A cockpit rests on three corners of a moving deck. This part is the top face of one corner. Datum: the deck's centre; r runs out along the corner's centre line, x across it.

- The cockpit's M8 screws pass through into threads below, at (x, r) = (0, 395), (0, 345) and (±45, 290).
- M6 screws, put in from above, clamp the layers under this part: at x = ±90, r = 320, 361 and 402; at x = ±29 and ±71, r = 329 and 409; at (±103, 274) and (±92, 293).
- The cockpit's flat frame may lie anywhere on the top, so nothing may stand proud.
- Below is 3 mm sheet, which ends at x = ±107 between r = 310 and 413.
- Two legs push up or pull down under the corner, with up to 5,200 N together.
- Indoors, trodden on when boarding. 360 a year.

The cockpit needs a flat landing, so all 18 M6 screws are countersunk. That sets the thickness: an M6 head is 3.7 mm deep, and 8 mm plate leaves more than 4 mm of straight hole under it. S235, laser-cut, countersunk and powder-coated, is enough, as the load goes nearly straight down into the layers below.

The outline follows the screws. From r = 307 to 419 the plate is 200 mm wide, which leaves 10 mm outside the outermost rows and stays within the sheet's ±107 mm. Toward the centre it widens to 252 mm at r = 262, to take in the four screws at (±103, 274) and (±92, 293). Its free corners are rounded to 3 mm, for shins and hands.

The cockpit's holes are plain, 9 mm. Their M8 screws pull against the threads underneath and so clamp this plate as well, and 1 mm of play lets them through if this plate lies slightly off those threads. The threads fix where the screws stand, so small errors in the cockpit's frame must be taken up by clearance in the frame's own holes.

The model, in CadQuery:

```python
"""Pad."""

import math
import cadquery as cq

EYE_X = 50
CLEAR = {3: 3.4, 4: 4.5, 5: 5.5, 6: 6.6, 8: 9, 10: 11}
T_PAD = 8
SUPPORT_L = 20
SUPPORT_B = 42
PAD_Y, PAD_HALF, PAD_KNEE, PAD_BACK = 419, 100, 307, 262
SUPPORT_Y = (PAD_Y - SUPPORT_L / 2, 329)
BEAM_SCREW_R, BEAM_SCREW_X = 226, (186, 208)
EDGE_SCREW_X, EDGE_SCREW_Y = 90, (402, 361, 320)
PAYLOAD_HOLES = ((0, -395), (0, -345), (-45, -290), (45, -290))  # M8
HEADS = {"ISO4762": {3: (5.5, 3), 4: (7, 4), 5: (8.5, 5), 6: (10, 6), 8: (13, 8)}, "ISO7380": {3: (5.7, 1.65), 4: (7.6, 2.2), 5: (9.5, 2.75), 6: (10.5, 3.3), 8: (14, 4.4)},
         "ISO10642": {3: (6.72, 1.86), 4: (8.96, 2.48), 6: (13.44, 3.72)}}
SIN, COS = math.sin(math.radians(30)), math.cos(math.radians(30))


def both_sides(*corners):
    """The corners, and back along their mirror image."""
    return [*corners, *((-x, y) for x, y in reversed(corners))]


def from_corner(x, r):
    """A point r out from the deck's centre on a line 60 degrees from this corner's centre line, and x across that line, toward this corner."""
    return x * SIN - r * COS, -x * COS - r * SIN


BEAM_SCREWS = both_sides(*(from_corner(x, BEAM_SCREW_R) for x in BEAM_SCREW_X))
EDGE_SCREWS = both_sides(*((EDGE_SCREW_X, -y) for y in EDGE_SCREW_Y))
SUPPORT_SCREWS = both_sides(*((EYE_X + x, -y) for x in (-SUPPORT_B / 2, SUPPORT_B / 2) for y in SUPPORT_Y))
PAD_SCREWS = BEAM_SCREWS + EDGE_SCREWS + SUPPORT_SCREWS

wing = PAD_HALF + (PAD_KNEE - PAD_BACK) * SIN / COS

# The corner plates have their origin in the middle of the outer edge.
pad = (
    cq.Workplane("XY", origin=(0, PAD_Y, 0))
    .polyline(both_sides((PAD_HALF, -PAD_Y), (PAD_HALF, -PAD_KNEE), (wing, -PAD_BACK)))
    .close()
    .extrude(T_PAD)
    .edges("|Z")
    .edges("<Y or >Y")
    .fillet(3)
    .faces(">Z")
    .workplane(origin=(0, PAD_Y, T_PAD))
    .pushPoints(PAYLOAD_HOLES)
    .hole(CLEAR[8])
    .pushPoints(PAD_SCREWS)
    .cskHole(CLEAR[6], HEADS["ISO10642"][6][0], 90)
)

result = pad
```
